A 40 W motor in a citrus juicer needs its first gear. Heights are from the table, in mm.
- The motor's steel shaft is 4 across, with a flat 1.5 from its axis. The flat begins at a shoulder at 32; a retaining clip sits at 38.
- It drives an acetal wheel at 14:55. The wheel has module 0.7, 20 degrees of pressure angle and 39.5 over its tips. Its teeth lie from 32.5 to 37, and its axis is 24.15 away.
- The motor gives 0.04 N m at 3,000 rpm. It starts in either direction and may reverse when stalled.
- The drive is greased, and warm after long use.
- 200,000 are needed a year.

With acetal on the other side, I mould this pinion in PA6. The tooth load is small: 0.04/0.0049 = 8 N. Fourteen teeth would be undercut at standard proportions, so the profile is shifted outward by 0.3 module.

The roots are round and lie 1.35 modules deep. The wheel's tips then clear them by 0.24 mm, which leaves room for warmth and swelling. Between root and bore 2.2 mm of material remains.

The bore copies the shaft's flat, which carries the torque both ways. It is 0.06 mm tight, so the pinion doesn't rattle at each reversal, and the clip keeps it from creeping off. At 5.8 mm long it covers the wheel's teeth with 0.5 mm to spare below and 0.8 mm above.

CAD program (CadQuery, mm):

```python
"""Pinion."""

from math import acos, cos, degrees, pi, radians, sin, sqrt, tan
import cadquery as cq

PINION_N = 14
FINE = 0.7
SHIFT = 0.3
BACKLASH = 0.2
DEEP_ROOT = 1.35  # in modules; the round roots lie deeper than the usual 1.25, clear of the wheel's tip corners
FLANK_DEEP = 0.75  # in modules; the flanks go no deeper, and here they end sooner, at the base circle
PINION_Z = (32, 37.8)
TIGHT = 0.06
ROTOR_D = 4
ROTOR_FLAT = 1.5


def slope(angle):
    return tan(radians(angle))


def polar(r, angle):
    return r * cos(radians(angle)), r * sin(radians(angle))


def teeth(count, module, z0, z1):
    """20 degree involute teeth with round roots. A pinion has a tooth on +x."""
    r, step = module * count / 2, 360 / count
    base, tip, root = r * cos(radians(20)), r + module * (1 + SHIFT), r - module * (DEEP_ROOT - SHIFT)
    low = max(base, r - module * (FLANK_DEEP - SHIFT))
    mid = (low + tip) / 2

    def involute(radius):
        return tan(acos(base / radius)) - acos(base / radius)

    def half(radius):
        return degrees((pi / 2 + 2 * SHIFT * slope(20) - BACKLASH / 2) / count + involute(r) - involute(radius))

    profile = cq.Workplane("XY", origin=(0, 0, z0)).moveTo(*polar(low, -half(low)))
    for k in range(count):
        a = step * k
        profile = (
            profile.threePointArc(polar(mid, a - half(mid)), polar(tip, a - half(tip)))
            .lineTo(*polar(tip, a + half(tip)))
            .threePointArc(polar(mid, a + half(mid)), polar(low, a + half(low)))
            .threePointArc(polar(root, a + step / 2), polar(low, a + step - half(low)))
        )
    return profile.close().extrude(z1 - z0)


def flatted(d, flat, z0, z1):
    y = sqrt((d / 2) ** 2 - flat**2)
    return (
        cq.Workplane("XY", origin=(0, 0, z0))
        .moveTo(flat, -y)
        .lineTo(flat, y)
        .threePointArc((-d / 2, 0), (flat, -y))
        .close()
        .extrude(z1 - z0)
    )


pinion = teeth(PINION_N, FINE, *PINION_Z).cut(
    flatted(ROTOR_D - TIGHT, ROTOR_FLAT - TIGHT / 2, *PINION_Z)
)

result = pinion
```
